- Job: one of four uprights that carry a lamp column above the floor plate of a wheeled disinfection tower.
- Datum: the floor plate's top, z = 0, and the post's centre line. The plate is 5 mm stainless steel. A 6 mm stainless deck rests on the posts at z = 446.
- Two upright carrier plates hang on adjacent outer sides. Their back faces lie 11 mm from the centre line.
- Carrier screws are M4, on the centre line of each side: at z = 83 and 347 on one, 95 and 335 on the other. They go in from outside, when both ends of the post are closed.
- Load: up to 850 N along the post, 10 N sideways at its top, and about 11 N from the carriers.
- Indoors, inside a ventilated base.
- 1,200 a year.

The load is small, so the screws settle the section. I take 20 × 20 × 2 mm square tube in 304, which welds to plate and deck without a filler change and needs no paint. With about 125 mm² left beside a hole, 850 N gives 7 MPa.

A 2 mm wall holds fewer than three turns of M4, and nobody can reach a nut inside. Each screw therefore gets a blind rivet nut in a 6 mm hole. Its 1 mm head on the 10 mm half-width puts the carrier at the required 11 mm.

The nuts reach 8 mm into the 16 mm hollow, to its middle. Nuts on adjacent sides would collide at one height, but the 12 mm steps between the two hole patterns let them pass.

The post is sawn to 446 mm and drilled through two walls only. There is no other machining.

The part in build123d (millimetres):

```python
"""Post."""

from build123d import *

OUTWARD = Rot(0, 90, 0)
NECK_Z = 582
CASTOR_H = 125
PLATE_T = 5
FLOOR_Z = CASTOR_H + PLATE_T
POST = 20
POST_WALL = 2
POST_R = 3
DECK_T = 6
POST_L = NECK_Z - DECK_T - FLOOR_Z
CARRIER_Z = 345
CARRIER_PITCHES = (264, 240)  # on the +X side and on the +Y side: the rivet nuts in a post pass each other
RIVET_HOLE = 6


def turn(angle):
    return Rot(0, 0, angle)


POST_HOLES = [turn(a) * Pos(POST / 2, 0, CARRIER_Z - FLOOR_Z + s * pitch / 2) * OUTWARD for a, pitch in zip((0, 90), CARRIER_PITCHES) for s in (-1, 1)]

with BuildPart() as post:
    with BuildSketch():
        RectangleRounded(POST, POST, POST_R)
        RectangleRounded(POST - 2 * POST_WALL, POST - 2 * POST_WALL, POST_R - POST_WALL, mode=Mode.SUBTRACT)
    extrude(amount=POST_L)
    with Locations(*POST_HOLES):
        Hole(RIVET_HOLE / 2, 2 * POST_WALL)

result = post.part
```
